A tracked robot's hull is a welded tub, closed by two deck covers. We need the member that joins its two side rails above each of the four cross walls and gives the covers a seat.

Heights are from the wall's top edge, which is 3 mm thick and lies 6 to 9 mm off the member's centreline. The rails are 30 mm high, with inner faces 239 mm apart. One M6 bolt comes through each rail, 21 mm up, and reaches 10.5 mm past its inner face.

The cover's seat is at 30 mm. It takes a foam gasket strip 20 mm wide, with M4 screws at 30 and 90 mm each side of the middle that reach 6 mm below the seat.

The deck carries 100 N. Rain and hose water must stay out, so every joint needs a face that sealant can bed on. We build 80 a year.

The member must be flush with the rails, seal underneath and at its ends, and hold threads. A plain bar does all of that: 20 × 30 mm flat bar, sawn to 239 mm, drilled, tapped and anodised.

Strength doesn't set the section. 100 N at mid-span gives 100 × 239 / 4 / 3,000 = 2 MPa. The height comes from the rails and the width from the gasket.

Each end has an M6 thread 16 mm deep, 6 mm above the bar's middle, to meet the bolt. The bolt's 10.5 mm of engagement is 1.75 diameters, enough for aluminium. At least 6 mm of flat end face remains round the hole for sealant.

The four M4 holes are blind, so no water follows the screws through. They are threaded 7.5 mm deep for 6 mm of screw. The outer ones stop 8.5 mm short of the end holes, sideways, so the drillings don't meet.

The model, in build123d:

```python
"""Crossbar. The origin is the bar's middle, 15 mm above the wall's top edge; RAIL_Z and BOLT_Z are heights above the ground."""

from build123d import *

PITCH = {2.5: 0.45, 3: 0.5, 4: 0.7, 5: 0.8, 6: 1, 8: 1.25}  # metric coarse
HULL_X = 160
RAIL_W = 40
RAIL_H = 30
RAIL_Z = 236
FRAME_PLAY, BOLT_Z = 0.5, 257  # each side of the frame, filled last by a shim that is chosen to fit; the bolts' heads pass over the tracks
BAR_W = 20
COVER_XS = (-90, -30, 30, 90)
FRAME_X = HULL_X - FRAME_PLAY
BAR_L = 2 * (FRAME_X - RAIL_W)
BAR_Z = RAIL_Z + RAIL_H / 2
DOWN = (Align.CENTER, Align.CENTER, Align.MAX)
SIDES = (-1, 1)


def at(origin, z_dir=(0, 0, 1), x_dir=None):
    return Plane(origin=origin, z_dir=z_dir, x_dir=x_dir).location


def across(side, x, y, z):
    """On the left (-1) or right (1) side, with z pointing outward and x away from the viewer."""
    return at((side * x, y, z), (side, 0, 0), (0, 1, 0))


def tapped(d, depth):
    """A blind tapped hole at each current location, drilled three pitches deeper."""
    Cylinder(d / 2, depth, align=DOWN, mode=Mode.SUBTRACT)
    Cylinder(round(d - PITCH[d], 1) / 2, depth + 3 * PITCH[d], align=DOWN, mode=Mode.SUBTRACT)


with BuildPart() as bar:
    Box(BAR_L, BAR_W, RAIL_H)
    with Locations(*[across(side, BAR_L / 2, 0, BOLT_Z - BAR_Z) for side in SIDES]):
        tapped(6, 16)
    with Locations(*[(x, 0, RAIL_H / 2) for x in COVER_XS]):
        tapped(4, 7.5)

result = bar.part
```
